- Top front cross member of an oven cabinet's welded frame.
- Datum: x from the middle, y rearward from the frame's front plane, heights down from the underside of the roof sheet.
- Two 40 mm square posts with 3 mm walls end 40 mm below the roof, outer faces at x = ±449, where the side covers begin. Two 40 mm side rails arrive from behind at x = ±429, y = 40.
- The chamber's 3 mm front plate is screwed to its front with M5 at x = 0 and ±360, 20 mm down. The plate also has 14 mm lifting holes at x = ±270, 20 mm down, which must be shut from behind.
- The roof needs M5 at x = ±180, y = 20.
- A light tower stands on the roof at x = 392, y = 28, with M4 screws 23 mm to either side. Its 5.8 mm cable goes straight down.
- Load: at most 750 N, half of the 150 kg chamber.
- Yearly need: 120.

I run this rail over the tops of both posts, so the chamber's weight goes down into them by contact and not through the welds alone. It also closes the posts' open ends.

It is S235 tube, 40 x 40 x 2 mm, sawn to 892 mm and coated with the frame. Each end stops 3 mm short of the post's outer face. The end weld lies on that ledge and does not push the side cover out.

If the middle screw carried the whole 750 N, the moment would be 750 x 0.818 / 4 = 153 N m, or about 45 MPa, with 0.6 mm of sag.

Blind rivet nuts take the screws, since the inside cannot be reached: three M5 in front, two M5 and two M4 on top, all countersunk flush. A 12 mm hole through both walls takes the tower's cable in a bush. The front wall stays whole at x = ±270 and so shuts the plate's lifting holes.

The part in CadQuery (millimetres):

```python
"""Head rail.

The origin is the middle of the tube: 20 mm behind the frame's front plane and 20 mm under the roof sheet, with z up.
FACE_Y and TOWER_Y count from the cabinet's front, 96 mm before the frame's.
"""

import cadquery as cq

RIVET_NUTS = {4: (6, 6.9, 8, 1.2, 5), 5: (7, 7.9, 9.4, 1.3, 5.5), 6: (9, 9.9, 12, 1.7, 6.5)}  # hole, sunk head, diameter and height of the fold, thread
WIDTH = 900
SIDE_X = WIDTH / 2
FACE_Y = 93  # the face that the door seals on
TUBE = 40
WALL = 2
PLATE_T = 3  # front plate and rear wall of the chamber
FRAME_Y = FACE_Y + PLATE_T
FRONT_Y = FRAME_Y + TUBE / 2
RAIL_HOLES = (-360, -180, 0, 180, 360)  # M5, by turns in front and on top
TOWER_X = 392
TOWER_Y = 124
TOWER_HOLES = 46
SIDES = (-1, 1)

THIRDS, QUARTERS = RAIL_HOLES[::2], RAIL_HOLES[1::2]
TOWER = (TOWER_X, TOWER_Y - FRONT_Y)
TOWER_NUTS = [(TOWER[0] + s * TOWER_HOLES / 2, TOWER[1]) for s in SIDES]

M4_HOLE, M4_HEAD = RIVET_NUTS[4][:2]
M5_HOLE, M5_HEAD = RIVET_NUTS[5][:2]
LENGTH = 2 * (SIDE_X - 4)

bore = (
    cq.Workplane("XY")
    .box(LENGTH, TUBE - 2 * WALL, TUBE - 2 * WALL)
    .edges("|X")
    .fillet(WALL)
)

rail = (
    cq.Workplane("XY")
    .box(LENGTH, TUBE, TUBE)
    .edges("|X")
    .fillet(2 * WALL)
    .cut(bore)
)

# Roof screws and signal tower, in the top
rail = (
    rail.faces(">Z")
    .workplane(origin=(0, 0, 0))
    .pushPoints([(x, 0) for x in QUARTERS])
    .cskHole(M5_HOLE, M5_HEAD, 90, depth=2 * WALL)
    .pushPoints(TOWER_NUTS)
    .cskHole(M4_HOLE, M4_HEAD, 90, depth=2 * WALL)
    .pushPoints([TOWER])
    .hole(12)
)

# Chamber screws, in the front
rail = (
    rail.faces("<Y")
    .workplane(origin=(0, 0, 0))
    .pushPoints([(x, 0) for x in THIRDS])
    .cskHole(M5_HOLE, M5_HEAD, 90, depth=2 * WALL)
)

result = rail
```
